Design a small catch for an oven door's hinge, which contains a strong spring. It turns on a 3 mm pin in the hinge's fixed arm. That pin is the datum, with the door in front.

**Upright** it keeps the arm from lifting out of its receiver. The receiver's web is 6.8 mm behind the datum and 1.5 mm thick, and its slot ends 18 mm above the datum. Beside the arm the slot leaves 1.8 mm, but only in its top 8 mm; below that it leaves 0.2 mm.

**Flipped 65 degrees toward the door** it holds the hinge 27 degrees open, so that the door can be lifted off and hung again. It then rests on a rivet head 10.4 mm across, centred 7.5 mm in front and 15.6 mm below. The edge of the door's hinge channel that it must catch is then 21.4 mm in front and 12.7 mm above, and the spring pushes there with about 75 N.

A finger flips it, with the door open. Two per cooker, 80,000 a year.

Both jobs lie in one plane, so a flat blank can do them. It is 1.52 mm S235, which fits the 1.8 mm beside the arm, pierced, blanked, tumbled for the finger's sake and zinc plated.

For the upright position a nose reaches 2 mm past the web's face, into the slot. Its top falls from 17.5 mm above the pin at the web's face to 16.8 mm at the tip, so that the tip swings out 0.3 mm clear of the slot's edge. That slopes 19 degrees, and the line from the pin to the slot's edge leans 21, so lifting the arm pulls the nose in. The arm can lift 0.5 mm. A nose of 2.5 mm that starts 0.3 mm under the slot's end and slopes 27 degrees would halt the arm sooner, but a lifted arm would push it toward the door. Only a friction coefficient of 0.12 would keep it in, which a greasy hinge may not have.

For the flipped position the top ends in a fork. I find its corner by turning the channel's edge back through 65 degrees, which puts it about 25 mm above the pin. A horn 4 mm long and a ledge of 3 mm hold the edge from two sides, so it can't slip off.

A heel 5 mm wide reaches toward the door and lands on the rivet's head at exactly 65 degrees, so the fork is in line without aiming. The hole is 3.2 mm, in a round boss of 8.5 mm.

The part in CadQuery (millimetres):

```python
"""Hinge latch. Up, it lies on the receiver with its nose under the slot's end, so that the arm can't lift.

Flipped toward the door, its heel lies on the link's rivet and its fork catches the channel's web:
the spring can't shut the hinge, and the door lifts off."""

from math import asin, atan2, cos, degrees, radians, sin
import cadquery as cq

X = cq.Vector(1, 0, 0)
Y = cq.Vector(0, 1, 0)
ENAMELLED = 0.76
HEAVY = 1.52
RIVET_HEAD = 0.87
FRAME_STEP = 1.5
FRAME_BACK = FRAME_STEP + ENAMELLED
PIVOT_Y = -24
DOOR_IN = 18
WEB_START = 38
CRANK = 18
CRANK_ANGLE = 42
LINK_RIVET = 6
SLOT_Z = (13, 47)
RECEIVER_WEB = FRAME_BACK - PIVOT_Y
LATCH_PIN = (19.5, 29)
LATCH_HOLE = 3.2
LATCH_FLIP = 65
LATCH_LOCK = 27
LATCH_HEEL = 5


def crank_pin(angle):
    """The link's pin on the fixed arm, as the door sees it when open by this angle."""
    return cq.Vector(0, CRANK * sin(radians(CRANK_ANGLE + angle)), CRANK * cos(radians(CRANK_ANGLE + angle)))


def turn(v, angle):
    """A vector of the latch's side view, turned counterclockwise by this angle."""
    c, s = cos(radians(angle)), sin(radians(angle))
    return cq.Vector(v.x * c - v.y * s, v.x * s + v.y * c)


face, top, pin = RECEIVER_WEB - LATCH_PIN[0] - 0.02, SLOT_Z[1] - LATCH_PIN[1] - 0.5, cq.Vector(*LATCH_PIN)
fork = turn(turn(cq.Vector(DOOR_IN - ENAMELLED, WEB_START), LATCH_LOCK) - pin, -LATCH_FLIP)
horn, ledge = [fork + turn(way, LATCH_LOCK - LATCH_FLIP) for way in (Y * 4, X * -3)]
rivet = turn(cq.Vector(crank_pin(0).y, crank_pin(0).z) - pin, -LATCH_FLIP)
heel = turn(rivet, -degrees(asin((RIVET_HEAD * LINK_RIVET + LATCH_HEEL / 2) / rivet.Length)))

heel_arm = (
    cq.Workplane("YZ")
    .center(heel.x / 2, heel.y / 2)
    .slot2D(heel.Length + LATCH_HEEL, LATCH_HEEL, degrees(atan2(heel.y, heel.x)))
    .extrude(HEAVY)
)
latch = (
    cq.Workplane("YZ")
    .polyline([
        # the nose's top slopes less than the line from the pin to the slot's edge leans, so a lifted arm pulls it in
        (2.6, -3.3), (face, 0), (face, top - 6), (face + 2, top - 5), (face + 2, top - 0.7), (face, top),
        (face, horn.y), (horn.x, horn.y), (fork.x, fork.y), (ledge.x, ledge.y), (-1, ledge.y - 1), (-1, 0),
    ])
    .close()
    .extrude(HEAVY)
    .union(heel_arm)
    .edges("|X")
    .edges(cq.selectors.BoxSelector((-1, -1.01, 0), (HEAVY + 1, -0.99, top)))
    .fillet(3)
    .union(cq.Workplane("YZ").circle(4.25).extrude(HEAVY))
    .cut(cq.Workplane("YZ").circle(LATCH_HOLE / 2).extrude(HEAVY))
)

result = latch
```
